This cap closes the front of a hydraulic cylinder in a pipeline tool. Distances run forward from its joint with the cylinder, and angles clockwise as seen from the front.

- Cylinder: 60 mm bore with a 62 mm lead-in; eight M5 threads on a 106 mm circle, one at 0°; a 4 mm dowel on that circle at 22.5°.
- Four galleries open in the joint at radius 39.5 mm, at 90, 135, 180 and 225°. Take each, sealed to 330 bar from either side, to an M8 x 1 ISO 6149 port at radius 33 mm, 52 mm forward.
- Three like ports at 315, 0 and 45° vent the spring room to the line.
- Return springs, 54.5 mm outside, seat 47 mm forward and push with up to 1.8 kN.
- Retain a guide ring, 128.2 mm bore and 12 mm wide, against the cylinder's head.
- M20 x 1.5 on the axis, its face 69 mm forward, takes 10 kN of pull. A 12 mm hexagon key must pass through, and so must the M10 draw stud that cages the springs while the cap goes on or off.
- Wet oil or gas service; 12 a year.

The cap is mostly concentric steps, so it is turned from 316 bar and drilled from both faces; 316 suits the wet line. A 59.94 mm spigot, 8 mm long, centres it in the cylinder, and a 5 mm lip of 134 mm traps the guide ring.

Ports and galleries lie on different radii, so each 4 mm passage slants outward by 6.5 mm over 40.5 mm. The O-ring grooves have an inner and an outer wall, because either side may be at the higher pressure. They leave 3 mm of land to the cylinder's lead-in. The vent passages instead run into channels 5 mm wide that open the spring room.

In tow, eight M5 screws share 10 kN and about 0.8 kN of unset spring force: 10,800 / (8 x 14.2) = 95 MPa. They carry more when the tool is set: 330 bar in all four O-ring grooves, 11 mm across, parts the joint with 4 x 33 x 95 = 12,540 N, and the springs add 1,800 N, so 14,340 / (8 x 14.2) = 126 MPa. Stainless A2-70 screws yield at 450 MPa. The 5 mm floor round the 42 mm hub shears at 10,000 / (π x 42 x 5) = 15 MPa. It bends harder than it shears: over the 6.75 mm out to the spring pocket's wall, taken as a cantilever and with the springs' push, 6 x 10,800 x 6.75 / (π x 42 x 5²) = 133 MPa at most, against a yield of about 205 MPa for 316.

The model, in build123d:

```python
"""End cap. Its z points back to the cylinder, the joint lies at z = 17, and angles count from +x about z."""

import math
from collections import namedtuple
from build123d import *

Arc = namedtuple("Arc", "d z radius")  # a section's point that is reached on an arc, convex if the radius is positive
Groove = namedtuple("Groove", "d z width")
Thread = namedtuple("Thread", "d pitch")
Tap = namedtuple("Tap", "thread depth drilled")
M3 = Thread(3, 0.5)
M4 = Thread(4, 0.7)
M5 = Thread(5, 0.8)
M6 = Thread(6, 1)
M8F = Thread(8, 1)
M20F = Thread(20, 1.5)
M30F = Thread(30, 1.5)
CLEAR = {M3: 3.4, M4: 4.5, M5: 5.5, M6: 6.6}
FRONT, REAR = -1, 1
EDGE = 0.5
FIT = 0.06  # clearance of pilots, taken off the shaft
DRILL_POINT = 140
PORT, PORT_SEAT_D, PORT_SEAT_L, PORT_SEAT_ANGLE = Tap(M8F, 10, 11.5), 9.1, 1.6, 12  # ISO 6149-1 M8 x 1 port with its O-ring's housing, for 3 mm tube
PASSAGE_D = 4
DOWEL_L = 12
DOWEL_SLIP = 4.1
RING_SEAT_D = 128
RING_W = 12
CAP_D, CAP_LIP = 134, 5
SLIPS = 8
HEAD_Z = CAP_LIP + RING_W
SLIP_ANGLES = [k * 360 / SLIPS for k in range(SLIPS)]
BOSS_D, BOSS_H, HUB_D, HUB_H = 88, 35, 42, 52
CAP_SCREW_R = 53
CAP_SINK_D = 10
CAP_SINK = 6.5
CAP_PORT_R = 33
GALLERY_ANGLES, VENT_ANGLES = [90, 135, 180, 225], [315, 0, 45]
CAP_DOWEL_ANGLE, CAP_DOWEL_DEPTH = 22.5, 6.5
SPRING_POCKET_D, SPRING_Z, CAP_PILOT_L = 55.5, -30, 8
VENT_W, VENT_DEPTH = 5, 2
GALLERY_SEAT_R, GALLERY_RING, GALLERY_SEAT_W, GALLERY_SEAT = 39.5, (7, 1.5), 2, 1.15  # two walls, since either side may be the higher, and 3 of land to the cylinder
BORE_D = 60
BALL_D = 26
BALL_AT = 30
BALL_PLAY = 0.08
SEAT_STUD_L, SEAT_THREAD_L, SEAT_L, SEAT_POCKET_D, SEAT_POCKET, SEAT_HEX, SEAT_HEX_DEPTH = 15, 10, 24, 12, 17, 8, 8
SEAT_RELIEF = Groove(17.8, -3, 3)


def sin(degrees):
    return math.sin(math.radians(degrees))


def cos(degrees):
    return math.cos(math.radians(degrees))


def polar(radius, angle, z=0):
    return Vector(radius * cos(angle), radius * sin(angle), z)


def facing(point, way):
    """A place whose z is the face's outward direction."""
    return Location(Plane(point, z_dir=way))


def on_circle(radius, angles, z, side):
    """Places on a face that looks to the front or the rear."""
    return [Location(polar(radius, a, z)) * Rot(0, 0, a) * Rot(90 - 90 * side, 0, 0) for a in angles]


def chamfered(section):
    """The section with each chamfer drawn out as two points."""
    points = []
    for before, here, after in zip(section[-1:] + section[:-1], section, section[1:] + section[:1]):
        if len(here) == 2 or isinstance(here, Arc):
            points.append(here)
            continue
        d, z, size = here
        for other in (before, after):
            way = Vector((other[0] - d) / 2, other[1] - z).normalized() * size
            points.append((d + 2 * way.X, z + way.Y))
    return points


def half_section(section):
    points = chamfered(section)
    with BuildSketch(Plane.XZ) as sketch:
        with BuildLine():
            for a, b in zip(points[-1:] + points[:-1], points):
                if isinstance(b, Arc):
                    RadiusArc((a[0] / 2, a[1]), (b.d / 2, b.z), -b.radius)
                else:
                    Line((a[0] / 2, a[1]), (b[0] / 2, b[1]))
        make_face()
    return sketch.sketch


def band(inner, outer, z0, z1):
    return [(inner, z0), (outer, z0), (outer, z1), (inner, z1)]


def groove_section(groove, from_d):
    return half_section(band(*sorted((groove.d, from_d)), groove.z, groove.z + groove.width))


def core_d(thread):
    return round(thread.d - thread.pitch + 0.001, 1)


def point_l(d, point=DRILL_POINT):
    return d / 2 / math.tan(math.radians(point / 2))


class Drilled(BasePartObject):
    """A hole down -z from each place; depth is that of the full diameter."""

    def __init__(self, d, depth, flat=False, above=0, point=DRILL_POINT):
        tool = Solid.make_cylinder(d / 2, depth + above, Plane.XY.offset(-depth))
        if not flat:
            tool = tool.fuse(Solid.make_cone(0, d / 2, point_l(d, point), Plane.XY.offset(-depth - point_l(d, point))))
        super().__init__(tool, mode=Mode.SUBTRACT)


def tapped(tap, above=0):
    Drilled(core_d(tap.thread), tap.drilled, above=above)
    Drilled(tap.thread.d, tap.depth, flat=True, above=above)


def housing_section(thread, mouth_d):
    """ISO 6149-1: from the thread up to the port's face."""
    throat_d = mouth_d - 2 * PORT_SEAT_L * math.tan(math.radians(PORT_SEAT_ANGLE))
    return [(thread.d, -PORT_SEAT_L - (throat_d - thread.d) / 2), (throat_d, -PORT_SEAT_L), (mouth_d, 0)]


PORT_SEAT = housing_section(M8F, PORT_SEAT_D)


class PortSeat(BasePartObject):
    """The O-ring's housing in a port's mouth, down -z from each place."""

    def __init__(self, seat=PORT_SEAT):
        lower, upper = [Solid.make_cone(d0 / 2, d1 / 2, z1 - z0, Plane.XY.offset(z0)) for (d0, z0), (d1, z1) in zip(seat, seat[1:])]
        super().__init__(lower.fuse(upper), mode=Mode.SUBTRACT)


def ported():
    tapped(PORT)
    PortSeat()


CAP_SECTION = [(M20F.d, -HUB_H, EDGE), (HUB_D, -HUB_H, 1.5), (HUB_D, -BOSS_H), (BOSS_D, -BOSS_H, 1.5), (BOSS_D, 0), (CAP_D, 0, 1), (CAP_D, CAP_LIP, EDGE),
               (RING_SEAT_D, CAP_LIP), (RING_SEAT_D, HEAD_Z, 1), (BORE_D - FIT, HEAD_Z), (BORE_D - FIT, HEAD_Z + CAP_PILOT_L, EDGE),
               (SPRING_POCKET_D, HEAD_Z + CAP_PILOT_L, EDGE), (SPRING_POCKET_D, SPRING_Z), (M20F.d, SPRING_Z)]
CAP_SCREWS = on_circle(CAP_SCREW_R, SLIP_ANGLES, 0, FRONT)
CAP_PORTS = on_circle(CAP_PORT_R, GALLERY_ANGLES + VENT_ANGLES, -BOSS_H, FRONT)
CAP_PASSAGE = Vector(GALLERY_SEAT_R - CAP_PORT_R, 0, HEAD_Z + BOSS_H - PORT.drilled)
CAP_PASSAGES = [facing(polar(GALLERY_SEAT_R, a, HEAD_Z), CAP_PASSAGE.rotate(Axis.Z, a)) for a in GALLERY_ANGLES + VENT_ANGLES]
CAP_SEATS = on_circle(GALLERY_SEAT_R, GALLERY_ANGLES, HEAD_Z, REAR)
CAP_DOWEL = on_circle(CAP_SCREW_R, [CAP_DOWEL_ANGLE], HEAD_Z, REAR)
SOCKET_R = (BALL_D + BALL_PLAY) / 2
CUP_RIM_D = 2 * math.sqrt(SOCKET_R**2 - (BALL_AT - SEAT_L) ** 2)
CUP_FLOOR = BALL_AT - math.sqrt(SOCKET_R**2 - (SEAT_POCKET_D / 2) ** 2)
SEAT_SECTION = [(0, -SEAT_STUD_L), (M20F.d, -SEAT_STUD_L, 1.2), (M20F.d, 0), (M30F.d, 0, 1), (M30F.d, SEAT_THREAD_L, 1), (BALL_D, SEAT_THREAD_L), (BALL_D, SEAT_L, 0.3),
                (CUP_RIM_D, SEAT_L), Arc(SEAT_POCKET_D, CUP_FLOOR, -SOCKET_R), (SEAT_POCKET_D, SEAT_POCKET - 1), (0, SEAT_POCKET - 1)]
SEAT_HEX_TOP = SEAT_POCKET - 1


def make_ball_seat():
    """A neighbour that screws into the cap's M20 thread, about its own origin; it is no part of the result."""
    with BuildPart() as seat:
        revolve(half_section(SEAT_SECTION), Axis.Z)
        revolve(groove_section(SEAT_RELIEF, M20F.d), Axis.Z, mode=Mode.SUBTRACT)
        with BuildSketch(Plane.XY.offset(SEAT_HEX_TOP)):  # key socket, which also holds grease
            RegularPolygon(SEAT_HEX / 2, 6, major_radius=False)
        extrude(amount=-SEAT_HEX_DEPTH, mode=Mode.SUBTRACT)
        with Locations((0, 0, SEAT_HEX_TOP)):
            Drilled(SEAT_HEX, SEAT_HEX_DEPTH + 2)
    return seat.part


seat = make_ball_seat()

with BuildPart() as cap:
    revolve(half_section(CAP_SECTION), Axis.Z)
    with Locations(*CAP_SCREWS):
        Drilled(CAP_SINK_D, CAP_SINK, flat=True)
        Drilled(CLEAR[M5], HEAD_Z)
    with Locations(*CAP_PORTS):
        ported()
    with Locations(*CAP_PASSAGES):
        Drilled(PASSAGE_D, CAP_PASSAGE.length + 1, above=1)
    with BuildSketch(*CAP_SEATS):
        Circle(GALLERY_RING[0] / 2 + GALLERY_SEAT_W)
        Circle(GALLERY_RING[0] / 2, mode=Mode.SUBTRACT)
    extrude(amount=-GALLERY_SEAT, mode=Mode.SUBTRACT)
    with BuildSketch(Plane.XY.offset(HEAD_Z - VENT_DEPTH)):  # channels from the vents into the spring room
        for angle in VENT_ANGLES:
            SlotCenterPoint(polar(GALLERY_SEAT_R / 2, angle), polar(GALLERY_SEAT_R, angle), VENT_W)
    extrude(amount=VENT_DEPTH + CAP_PILOT_L, mode=Mode.SUBTRACT)
    with Locations(*CAP_DOWEL):
        Drilled(DOWEL_SLIP, DOWEL_L - CAP_DOWEL_DEPTH + 1.5)

result = cap.part
```
